Four small brackets hold a drone's thin plastic canopy to its deck. The canopy drops on from above and is fixed by one flush M2 screw through each bracket position in its side walls.

Set your origin on the deck's upper face, on the axis of an M3 screw that goes down through the deck into the frame; x points outward. The canopy's wall is upright there, and its inner face is at x 8.6. The M2 screw comes in along x, 7.5 mm above the deck, and reaches 4.6 mm inside that face. The M3 screw has a button head 5.7 mm across and is driven from above.

The load is wind on a canopy of 107 g, and a hand lifting the drone's cover off for service. Rain reaches the screws. Make it for 400 a year.

This is an angle bracket: a foot under the M3 screw and an upright that backs the canopy's wall. The load is a few newtons, so nylon is strong enough. Sintered PA12 needs no mould, and many such small pieces fit into one build.

The foot is 3 mm thick and 11 mm wide, and runs from x -4.5 to 8.6, right up to the wall. The upright stands on its outer end, 4.8 mm thick, 8 mm wide and 12 mm high in all. Its inner face is at x 3.8, so the M3 head, of 2.85 mm radius, goes down past it with about 1 mm to spare.

The M2 screw would soon wear a thread in plastic, so a 3 mm hole through the upright takes a melted-in metal insert 4 mm long. The upright's top outer edge has a 1 mm chamfer, which guides the canopy on as it drops over all four brackets.

The model, in CadQuery:

```python
"""Canopy lug."""

import cadquery as cq

DECK_SCREWS = [(x, y) for x in (-55, 55) for y in (-80, -28, 28, 80)]
CANOPY_PLAN = [(33, 130), (50, 127.5), (65, 109)]
CANOPY_WALL = 1.4
LUG_H, LUG_SCREW_Z = 12, 7.5

reach = CANOPY_PLAN[2][0] - CANOPY_WALL - DECK_SCREWS[-1][0]

foot = (
    cq.Workplane("XY", origin=(-4.5, 0, 0))
    .box(reach + 4.5, 11, 3, centered=(False, True, False))
    .edges("|Z")
    .fillet(1.5)
)
upright = (
    cq.Workplane("XY", origin=(reach - 4.8, 0, 3))
    .box(4.8, 8, LUG_H - 3, centered=(False, True, False))
    .edges(">Z and >X")
    .chamfer(1)
)
deck_hole = cq.Workplane("XY").circle(3.4 / 2).extrude(3)
canopy_hole = cq.Workplane("YZ", origin=(0, 0, LUG_SCREW_Z)).circle(3 / 2).extrude(reach)

result = foot.union(upright).cut(deck_hole).cut(canopy_hole)
```
